The rear half of a touchscreen's case is yours. Datum: the middle of the case's outer back face.

The front half is 260 by 192 mm with 14 mm corners and 2.5 mm walls, which end 21.5 mm behind the glass side; the whole case is 24 thick. It has six posts for 2.9 mm tapping screws, 121 to each side, at 0 and 82 above and below. The display's back is 13.4 mm in from your face. Its board, 50 by 40, centred 10 above the middle, stands 5 mm nearer. It gives off 6 W.

Behind is a 3 mm steel bracket, 162 wide, from 61 below the middle to 52 above. It has VESA 75 holes for M4 and a 24 mm hole in the middle, through which a lead with its plug comes; the steel must not chafe it. Visitors push with up to 100 N on the glass. The case is opened for repairs. Make 200 a year.

A plate with bosses, ribs and a collar in one, 200 times a year, is a job for powder printing in PA12. The plate is 2.5 mm thick. A lip 3 mm high fits inside the front half with 0.3 mm all round and keeps the two in line.

The push reaches the plate at its rim, 49 mm outside the bracket. A push at the glass's edge lands almost wholly on one side. With all 100 N there that is 4.9 N m, or 28 MPa where the vents cut the section, without counting the ribs that cross at the bosses. The two level ribs and the lip's two long sides cross that section too, and the push stretches their tips most: 4.9 N m x 4.12 mm / 383 mm4 is 53 MPa. Printed PA12 breaks at about 48 MPa, so the part as drawn misses the push. All four ribs must be 10 mm wide instead of 2; that brings the tips down to 26 MPa.

Four bosses on the 75 mm square hold brass M4 inserts, since threads in the print itself would wear. They reach 11 mm in and clear the display by 2.4. A collar with a 20 mm bore stands 4 mm out, through the bracket's hole, and lines the steel for the lead. Two groups of eight slots near the top let the warm air out.

The part in CadQuery (millimetres):

```python
"""Screen back. The origin is the middle of the case's glass side, with y up and z out of the glass, so the brief's datum lies at z = -24. The stand is the brief's steel bracket."""

import cadquery as cq

INSERT_HOLE = (5, 10)
SCREEN, SCREEN_R, SCREEN_WALL = (260, 192, 24), 14, 2.5
SCREEN_BOSSES = [(x, y) for x in (-121, 121) for y in (-82, 0, 82)]
VESA = 75  # VESA MIS-D 75
SCREEN_WAY = (20, 24)  # for its lead, in the back and in the stand
STAND_T = 3
SIDES = (1, -1)  # right, then left, as one faces the glass


def rounded(width, height, r):
    return cq.Sketch().rect(width, height).vertices().fillet(r)


width, height, deep = SCREEN
outside = cq.Workplane("XY", origin=(0, 0, -deep))
inside = cq.Workplane("XY", origin=(0, 0, SCREEN_WALL - deep))

back = outside.placeSketch(rounded(width, height, SCREEN_R)).extrude(SCREEN_WALL)
back = back.faces("<Z").edges().fillet(1.5)

# lip and ribs
lip = (
    inside.placeSketch(rounded(width - 2 * SCREEN_WALL - 0.6, height - 2 * SCREEN_WALL - 0.6, SCREEN_R - SCREEN_WALL))
    .extrude(3)
    .cut(
        inside.placeSketch(
            rounded(width - 2 * SCREEN_WALL - 3.6, height - 2 * SCREEN_WALL - 3.6, SCREEN_R - SCREEN_WALL - 1.5)
        ).extrude(3)
    )
)
uprights = inside.pushPoints([(-VESA / 2, 0), (VESA / 2, 0)]).rect(2, height - 8).extrude(3)
crossbars = inside.pushPoints([(0, -VESA / 2), (0, VESA / 2)]).rect(width - 8, 2).extrude(3)
back = back.union(lip).union(uprights).union(crossbars)

back = back.union(outside.rarray(VESA, VESA, 2, 2).circle(5.5).extrude(11))
back = back.cut(outside.rarray(VESA, VESA, 2, 2).circle(INSERT_HOLE[0] / 2).extrude(11))
back = back.cut(outside.pushPoints(SCREEN_BOSSES).circle(3.2 / 2).extrude(SCREEN_WALL))

# a collar lines the stand's hole, and keeps the lead off the steel
back = back.union(outside.circle(SCREEN_WAY[1] / 2 - 0.4).extrude(-(STAND_T + 1)))
back = back.cut(inside.circle(SCREEN_WAY[0] / 2).extrude(-(SCREEN_WALL + STAND_T + 1)))

# vents
vents = [(s * 82 + (i - 3.5) * 6, 62) for s in SIDES for i in range(8)]
back = back.cut(outside.pushPoints(vents).slot2D(26, 2, 90).extrude(SCREEN_WALL))

result = back
```
